- Turns the belt round at the far end of a small belt axis.
- Datum: the face of the support that the stub shaft is screwed into; distances along the shaft.
- Two sealed 684 bearings (4 x 9 x 4 mm) sit side by side from 2 to 10 mm. Their inner rings stand against a 5.6 mm collar, and a clip holds them from outside.
- Belt: GT2, 6 mm wide, centred at 6 mm, 0.8 mm thick without its teeth. The drive pulley at the other end has a 12.2 mm tread.
- The motor pulls the carriage with up to 40 N by way of this wheel. Each strand then carries 40 N, so both together pull with up to 80 N, at 150 rpm.
- The wheel must not touch the support or walk off the bearings.
- Dry, indoors.
- 1,500 a year.

Tread and bearing seat must run true to each other, so the wheel is turned from aluminium bar in one chucking. At 40 N a bearing the load is light, and aluminium keeps 1.6 mm of wall between the seat and the tread.

The tread matches the drive pulley at 12.2 mm, which keeps both strands nearly parallel. It is 6.7 mm wide for a 6 mm belt, between flanges 15 mm across that stand 1.4 mm above the tread.

The seat is bored to 8.99 mm, within 0.006 mm, a light press on the 9 mm outer rings. Both bearings go in from the outer face up to a lip with a 7.8 mm bore. If the wheel moves outward, the lip pushes on the bearings and the clip stops them. Toward the support the press alone wouldn't surely hold it: an outer ring may measure 8.992 mm and the seat 8.996 mm, which is 0.004 mm loose, and the wheel could then slide in and rub on the support. Both outer rings are therefore set in the seat with a thin film of retaining compound, kept off the seals. It cures before the wheel goes on the shaft, and worn bearings are replaced together with their wheel. The lip's bore clears the 5.6 mm collar, and the wheel, 9 mm long, ends 1 mm from the support.

The part in CadQuery (millimetres):

```python
"""Idler wheel. Origin: the outer face; both bearings go in from there, so that lip and clip keep the wheel on."""

import cadquery as cq

PRESS = 0.02
LEAD_IN = 0.3
PULLEY_R = 6.11
BEARING_D = 9
BEARING_W = 4

IDLER_W, IDLER_FLANGE_D, IDLER_TREAD = 2 * BEARING_W + 1, 15, (0.8, 7.5)
IDLER_BORE, IDLER_LIP = BEARING_D - PRESS / 2, 7.8  # both outer rings are set in the bore with retaining compound

rim, seat, lip, (near, far) = IDLER_FLANGE_D / 2, IDLER_BORE / 2, IDLER_LIP / 2, IDLER_TREAD
wheel = (
    cq.Workplane("XZ")
    .polyline([(seat + LEAD_IN, 0), (rim, 0), (rim, near), (PULLEY_R, near), (PULLEY_R, far), (rim, far), (rim, IDLER_W), (lip, IDLER_W),
               (lip, 2 * BEARING_W), (seat, 2 * BEARING_W), (seat, LEAD_IN)])
    .close()
    .revolve(360, (0, 0, 0), (0, 1, 0))
)

result = wheel
```
